Hangs a belt-driving stepper under a robot's head. Origin: shoulder axis; front is −y.
- Motor: NEMA 34, 1.85 kg, hanging below with its shaft up at y = −89. Pilot 73 mm; four M5 screws from below on a 69.6 mm square.
- Head: two flat pads facing down, one each side, reaching forward to y = −12. They are milled about 2 mm into the head's underside and end at a step, inward at x = ±39 and rearward at y = 46. M6 threads at x = ±52, y = 10 and 32.
- A round boss, 76 mm across on the shoulder axis, hangs below the pads.
- The belt runs toward the shoulder axis, 25 mm above the pads' faces, with up to 120 N of pull, and is tightened by moving the motor about 2 mm either way.
- A cover leaves 65 mm each side of centre. Its front is bowed on a radius of 111 mm about y = −27.
- 400 a year, indoors.

The pads and the motor's face are parallel, so a flat plate between them is enough: 5 mm S235, laser-cut and zinc-plated. It is U-shaped. Two arms, 21 mm wide, pass the boss with 4 mm to spare and reach back to the pads.

The four M6 holes are slots with 4 mm of travel along y, so the whole plate slides to tighten the belt and the motor stays square on it. A 73.3 mm hole centres the motor's pilot, and four M5 threads are tapped in the plate, which saves loose nuts.

The belt pulls 27.5 mm above the plate's middle and bends it with 120 N · 27.5 mm = 3.3 N m; the motor's weight works against that. Across two arms of 21 x 5 mm that is at most 19 MPa; the thickness serves stiffness and the threads. The front corners are cut off at a slant to follow the cover's bow. With the bow about y = −27 that is not enough: slid 2 mm forward, they reach 112 mm from its centre and would hit the cover by about 1 mm. Cutting off more wouldn't help, as the motor's own corners reach 111.5 mm. So the cover's designer is asked to set its front 3 mm further forward, with the bow about y = −30 and the cover's sides and top longer by as much. That leaves the plate 1.8 mm and the motor 2.3 mm at the forward end of the slots. The plate isn't to be made until the cover is changed.

The model, in FreeCAD:

```python
"""Stepper plate. The z axis is the shoulder axis, and z is a height in the robot: the pads' faces are at 358."""

import math
import FreeCAD as App
import Part
from FreeCAD import Vector

UP = Vector(0, 0, 1)
CLEAR = {3: 3.4, 4: 4.5, 5: 5.5, 6: 6.6, 8: 9, 10: 11, 12: 13.5}

JAW_UNDER = 358
JAW_PAD_REAR = 46
JAW_PAD_INNER = 39
HEAD_STEPPER_HOLES = [(x, y) for x in (-52, 52) for y in (10, 32)]
STEPPER_Y = -89
STEPPER_FLANGE = 83
STEPPER_PILOT = 73
STEPPER_BOLTS = 69.6
STEPPER_PLATE_T = 5
STEPPER_FACE = JAW_UNDER - STEPPER_PLATE_T
STEPPER_THREAD = 5
STEPPER_HOLES = [(x * STEPPER_BOLTS / 2, STEPPER_Y + y * STEPPER_BOLTS / 2) for x in (-1, 1) for y in (-1, 1)]


def rod(d, z0, z1, at=(0, 0)):
    return Part.makeCylinder(d / 2, z1 - z0, Vector(*at, z0))


def plan(points, z):
    """A polygon at height z; each corner (x, y, r) is rounded by its own r."""
    corners = []
    for i, (x, y, r) in enumerate(points):
        p = Vector(x, y, z)
        before = Vector(*points[i - 1][:2], z) - p
        after = Vector(*points[(i + 1) % len(points)][:2], z) - p
        before.normalize()
        after.normalize()
        half = before.getAngle(after) / 2
        middle = before + after
        middle.normalize()
        setback = r / math.tan(half)
        corners.append((p + before * setback, p + middle * (r / math.sin(half) - r), p + after * setback))
    edges = []
    for i, (start, mid, end) in enumerate(corners):
        edges.append(Part.Arc(start, mid, end).toShape())
        edges.append(Part.LineSegment(end, corners[(i + 1) % len(corners)][0]).toShape())
    return Part.Face(Part.Wire(edges))


def mirrored(half):
    """An outline that is symmetric about x = 0, from its right half."""
    return half + [(-x, y, r) for x, y, r in reversed(half)]


def slot(length, d, z0, z1, at):
    """A slot along y, with length between the centres of its ends."""
    x, y = at
    r, h = d / 2, length / 2
    a, b = Vector(x + r, y - h, z0), Vector(x + r, y + h, z0)
    c, e = Vector(x - r, y + h, z0), Vector(x - r, y - h, z0)
    wire = Part.Wire([
        Part.LineSegment(a, b).toShape(),
        Part.Arc(b, Vector(x, y + h + r, z0), c).toShape(),
        Part.LineSegment(c, e).toShape(),
        Part.Arc(e, Vector(x, y - h - r, z0), a).toShape(),
    ])
    return Part.Face(wire).extrude(UP * (z1 - z0))


notch, front = JAW_PAD_INNER + 3, STEPPER_Y - STEPPER_FLANGE / 2 - 0.5
outline = plan(mirrored([(38, front, 6), (63, front + 28, 6), (63, JAW_PAD_REAR - 2, 2), (notch, JAW_PAD_REAR - 2, 9), (notch, -notch, 30)]), STEPPER_FACE)
plate = outline.extrude(UP * STEPPER_PLATE_T)

z0, z1 = STEPPER_FACE - 1, JAW_UNDER + 1
cuts = [rod(STEPPER_PILOT + 0.3, z0, z1, (0, STEPPER_Y))]
cuts += [slot(4, CLEAR[6], z0, z1, spot) for spot in HEAD_STEPPER_HOLES]  # the belt is tightened in these
cuts += [rod(STEPPER_THREAD, z0, z1, spot) for spot in STEPPER_HOLES]

result = plate.cut(cuts)
Part.show(result)
```
